Two muscle-signal electrodes in a prosthetic forearm sit in windows that must open without tools; design the cover for one window, 200 a year. It slides lengthwise into a slot with 45 degree undercut sides, 22.0 mm wide at the floor and 19.0 mm at the surface 1.5 mm above, and must lie flush over the window. Measured from the slot's closed end, the window runs from 4.8 to 37.8 mm and is 18.6 mm wide; two pockets, 13 mm wide and 2.2 mm deep, lie from 42.3 to 51.3 mm and from 52.5 mm on, with a rib between them level with the slot's floor, and the cover must hold a foam pad squeezed from 2.4 to 1.7 mm against sweat, knocks and daily handling.

The cover has to stay in by itself and come out by hand, so plate and catch are one piece. Printed PA12 bends enough for a catch and needs no tool at 200 a year; it is painted.

The plate is 42 mm long and 1.2 mm thick, 21.4 mm wide below and 19.0 mm above. That leaves 0.3 mm a side in the slot, enough for a sintered, painted face to slide.

A tongue 12 mm wide and 1 mm thick runs on from its end. A 0.8 mm barb under it rides over the rib and drops into the first pocket, 0.3 mm short of the rib. With the plate pressed down on the slot's floor the tongue bends 0.8 mm over 8.7 mm, a strain of 1.5 × 1 × 0.8 / 8.7² = 1.6%, which nylon stands repeatedly. The tongue's tip thickens to 1.2 mm over the second pocket, where a fingernail lifts it.

The foam lifts the plate until its 45 degree sides meet the slot's, which 0.3 mm a side lets happen after 0.3 mm. Plate and tongue's tip are therefore 0.3 mm thinner than the slot is deep, and lie flush once lifted; at 1.5 mm they would stand 0.3 mm proud. The lifted barb holds on the rib by 0.5 mm, where a 0.5 mm barb would hold by 0.2 mm, too little for a sintered edge.

The lifted plate would squeeze a 2.4 mm foam pad to 2.0 mm only. The pad's designer is therefore asked for a pad of 2.7 mm, which is squeezed to 2.0 mm, by the same 0.7 mm as the brief's.

CAD program (CadQuery, mm):

```python
"""Electrode lid. Slides into its dovetail until the latch drops into the first pocket, behind the rib.

The origin is the middle of the plate's underside; the slot's closed end lies at y = 21.3, and the tongue points to -y."""

import cadquery as cq

GAP = 0.3  # beside a sintered face that something passes
LID = (19, 42, 1.2)  # width above, length, thickness: the foam lifts it by GAP, and then it is flush with the 1.5 deep slot
LATCH, LATCH_RIB, LATCH_BARB = (12, 11.5, 1), (9, 1.2), 0.8  # the rib that it catches on: distance from the lid, width


def dovetail():
    """A lid's section, from its underside."""
    half, rise = LID[0] / 2, LID[2]
    return [(-half - LID[2], 0), (half + LID[2], 0), (half, rise), (-half, rise)]


root, catch = -LID[1] / 2, GAP - LID[1] / 2 - LATCH_RIB[0]
tip = root - LATCH[1]

lid = cq.Workplane("XZ").polyline(dovetail()).close().extrude(LID[1] / 2, both=True)
latch = (
    cq.Workplane("YZ")
    .polyline([(root, 0), (catch + 2, 0), (catch + 0.6, -LATCH_BARB), (catch, -LATCH_BARB), (catch, 0), (tip, 0),
               (tip, LID[2]), (tip + 1.5, LID[2]), (tip + 2.5, LATCH[2]), (root, LATCH[2])])
    .close()
    .extrude(LATCH[0] / 2, both=True)
)

result = lid.union(latch)
```
